- Closes the top of a drying oven for solvent-based coatings. One per machine, 30 a year.
- Datum: the oven's front left corner, seen from above; x to the right, y to the rear.
- It lies on four stainless walls, 1,800 x 964 mm outside, and is welded to them.
- Two ducts stand on it, and their inner pipes pass through: 130 mm thick at (100, 258), and 180 mm at (190, 453). Outside they measure 170 and 220 mm. They weigh 4.0 and 5.6 kg.
- On top: 50 mm of mineral wool, 9.3 kg.
- Underneath, the next sheet is 98 mm lower.
- Air inside up to 120 °C, with solvent vapour.

Heat decides the material. From 20 to 120 °C, 1,800 mm of stainless steel grows by about 3 mm. The walls are stainless, so a lid of 304 grows with them and doesn't tear its welds.

It is a flat 2 mm sheet of 1,800 x 964 mm, the full outline of the walls, so the weld runs along an outside corner that a torch can reach. Under its own 27 kg, the wool and the ducts it will sag by some millimetres. With 98 mm free below, that does no harm, and ribs would only get in the way of the wool.

The two holes are laser cut at 130.4 and 180.4 mm, 0.2 mm clear of each pipe all round, so that little vapour leaks past. About 59 mm of sheet remains between them. The ducts' wider outer walls rest on the sheet around the holes, so no collars are needed.

The part in FreeCAD (millimetres):

```python
"""Oven lid."""

import FreeCAD as App
import Part
from FreeCAD import Vector

REAR = 2980  # where the machine frame's 60 mm tubes begin
SKIN = 2
BOOTH_LEFT = 1500
OVEN_FRONT = 1960
LINER_GAP = 4
LINER_REAR = REAR - LINER_GAP
WOOL = 50
OVEN_RIGHT = 3300
OVEN_Y = OVEN_FRONT + SKIN + WOOL
OVEN_W, OVEN_D = OVEN_RIGHT - BOOTH_LEFT, LINER_REAR - OVEN_Y
OVEN_FAN_AT = (1690, 2270)
OVEN_PORTS = {"Supply duct": (-90, 0, 130), "Return duct": (0, 195, 180)}
DUCTS = {name: (OVEN_FAN_AT[0] + x, OVEN_FAN_AT[1] + y, d) for name, (x, y, d) in OVEN_PORTS.items()}

play = 0.4

part = Part.makeBox(OVEN_W, OVEN_D, SKIN)
for x, y, d in DUCTS.values():
    part = part.cut(Part.makeCylinder((d + play) / 2, SKIN + 2, Vector(x - BOOTH_LEFT, y - OVEN_Y, -1)))

result = part
Part.show(result)
```
